In a generator's rotor, 300 a year, a web carries the magnet rim on the hub and passes up to 1,100 N m between them in a short circuit. The hub is 110 mm in diameter with a 114 mm stop behind the web, the rim's bore is 222 mm with a 218 mm stop in front of it, and both are of weldable structural steel. The finished rotor turns at up to 900 rpm in service and must be balanced to 2,280 g mm with small weights on M6 screws, which are set in the web from the rotor's rear end.

A flat ring does this job, so it is laser cut from 15.88 mm S355 plate and welded to hub and rim. Its edges are 110.8 and 221.2 mm in diameter. That leaves 0.4 mm all round on both sides, enough for laser-cut edges to slide in, while both stops still overlap the web.

Strength isn't the limit. At the hub, 1,100 N m / 0.055 m is 20 kN on 5,490 mm², or 3.6 MPa in shear.

Six M6 threads for balance weights lie on an 83 mm radius, 60° apart. Weights on two neighbouring threads can correct an error in any direction between them. The plate's thickness gives the screws ample thread without nuts. The threads are cut after welding, which could otherwise spoil them.

Six 22 mm holes alternate with the threads on the same radius. They stay 16.6 mm away from both edges, clear of the welds.

The model, in CadQuery:

```python
"""Rotor web."""

import cadquery as cq

RIM_BORE = 222
HUB_D = 110
WEB_SHEET = 15.88
WEB_PLAY = 0.8
WEB_HOLES, WEB_HOLE_D, WEB_HOLE_R = 6, 22, 83
BALANCE_D = 6

result = (
    cq.Workplane("XY")
    .circle((RIM_BORE - WEB_PLAY) / 2)
    .circle((HUB_D + WEB_PLAY) / 2)
    .polarArray(WEB_HOLE_R, 0, 360, WEB_HOLES)
    .circle(WEB_HOLE_D / 2)
    .polarArray(WEB_HOLE_R, 180 / WEB_HOLES, 360, WEB_HOLES)
    .circle(BALANCE_D / 2)
    .extrude(WEB_SHEET)
)
```
